A rail of thin square tube runs across the tail of an outdoor robot and is bolted to the hull at two places. This part holds the rail off the hull at each bolt.

All distances are from the outer face of the hull's rear wall, which is 4 mm aluminium sheet.

- The tube is 16 mm square with 1.5 mm walls. It stands from 25 to 41 mm.
- An M6 screw passes through tube, spacer and wall. Tightened, it pulls with about 6 kN.
- The hole in the tube's near wall is 10 mm; in the far wall it is 6.6 mm.
- The tube must not be crushed, and the rail must not work loose.
- 60 a year.

A plain sleeve between hull and tube would pass the screw's 6 kN through the tube's hollow section and squash it. So the spacer goes inside the tube.

A 9.6 mm nose enters the 10 mm hole and ends at 39.5 mm, exactly at the inside of the far wall. The screw then clamps only that wall against the nose. The 16 mm body stops at 24.5 mm, half a millimetre short of the tube, so it can't take the load first.

The nose is the weakest section: 38 mm² between 9.6 and 6.6 mm, so 6 kN gives 157 MPa. 6061-T6 carries that. On the hull's sheet the wide body spreads the same force over about 140 mm².

It is turned and drilled from 16 mm bar in one chucking.

The model, in CadQuery:

```python
"""Rail spacer."""

import cadquery as cq

CLEAR = {3: 3.4, 4: 4.5, 5: 5.5, 6: 6.6, 8: 9}  # ISO 273
TAIL_Y = 520
RAIL = 16
RAIL_Y = (-375, 545)
RAIL_WALL = 1.5

r, shoulder, tip = CLEAR[6] / 2, RAIL_Y[1] - TAIL_Y - 0.5, RAIL_Y[1] - TAIL_Y + RAIL - RAIL_WALL
spacer = (
    cq.Workplane("XZ")
    .polyline([(r, 0), (7.5, 0), (8, 0.5), (8, shoulder), (4.8, shoulder), (4.8, tip), (r, tip)])
    .close()
    .revolve(360, (0, 0, 0), (0, 1, 0))
)

result = spacer
```
